Wanted: the pin on which a pallet fork's roller rocker swings.

- Datum: the fork's middle; the fork is 170 mm wide outside.
- Two blocks inside the fork hold the pin in reamed 25 mm holes. They reach from 59 to 79 mm on each side.
- The fork's flanges, from 79 to 85, have 26 mm holes in line, through which the pin goes in. It must not stand out from the fork, which slides along pallets.
- Each block has a 4 mm cross hole in the middle of its thickness for a standard spring pin.
- The rocker runs on dry composite bushes, from 38 to 58 mm on each side.
- Load: 37 kN along the fork and 8.8 kN upward, at each of 500,000 lifts.
- 600 a year, replaceable in a workshop.

No head or clip may stand out, so this is a plain pin, 170 mm long and flush with both sides. A single 4 mm cross hole, 69 mm from the middle, takes the spring pin that keeps it in place and stops it turning.

The two loads add up to 38 kN, 19 at each end. Bush and block have their middles 21 mm apart, so the pin bends with about 400 N m. At 24.95 mm across that is 262 MPa. Mild steel would not last; 42CrMo4 that is sold quenched and tempered will, and needs no heat treatment here. The bar is sawn, its ends are turned with chamfers of 1, and it is ground.

The cross hole lies halfway through the block, where most of the bending has already gone into the block: about 50 N m is left.

The bushes run dry, so the surface is hard-chromed.

CAD program (build123d, mm):

```python
"""Pivot pin."""

from build123d import *

CUT = Mode.SUBTRACT
PIN = 20
PLAY = 0.05
MAIN_PIN = 25
FORK_W = 170
FORK_T = 6
BLOCK_W = 20
PIVOT_Y = FORK_W / 2 - FORK_T - BLOCK_W / 2
ROLL_PIN = 4


def outline(*points, mode=Mode.ADD):
    """A sketch through (u, v), or (u, v, radius) for a rounded corner."""
    face = Face(Wire.make_polygon([p[:2] for p in points]))
    for u, v, radius in [p for p in points if len(p) > 2]:
        face = face.fillet_2d(radius, [face.vertices().sort_by_distance((u, v, 0))[0]])
    add(face if face.normal_at().Z > 0 else -face, mode=mode)


def boss(diameter, start, way, length, mode=Mode.ADD):
    with Locations(facing(start, way)):
        Cylinder(diameter / 2, length, align=(Align.CENTER, Align.CENTER, Align.MIN), mode=mode)


def drill(diameter, start, way, depth):
    boss(diameter, start, way, depth, CUT)


def spun(*points, at=Location(), mode=Mode.ADD):
    """Revolves the half section (radius, z) about z."""
    with BuildSketch(Plane.XZ) as section:
        outline(*points)
    add(at * Solid.revolve(section.sketch.face(), 360, Axis.Z), mode=mode)


def facing(point, way):
    return Location(Plane(origin=point, z_dir=way))


def plain(diameter, half):
    r = diameter / 2
    return [(0, -half), (r - 1, -half), (r, 1 - half), (r, half - 1), (r - 1, half), (0, half)]


PIVOT_PIN = plain(MAIN_PIN - PLAY, FORK_W / 2)
section = PIVOT_PIN
cross_holes = [PIVOT_Y]

with BuildPart() as part:
    spun(*section)
    for z in cross_holes:
        drill(ROLL_PIN, (0, -PIN, z), (0, 1, 0), 2 * PIN)

result = part.part
```
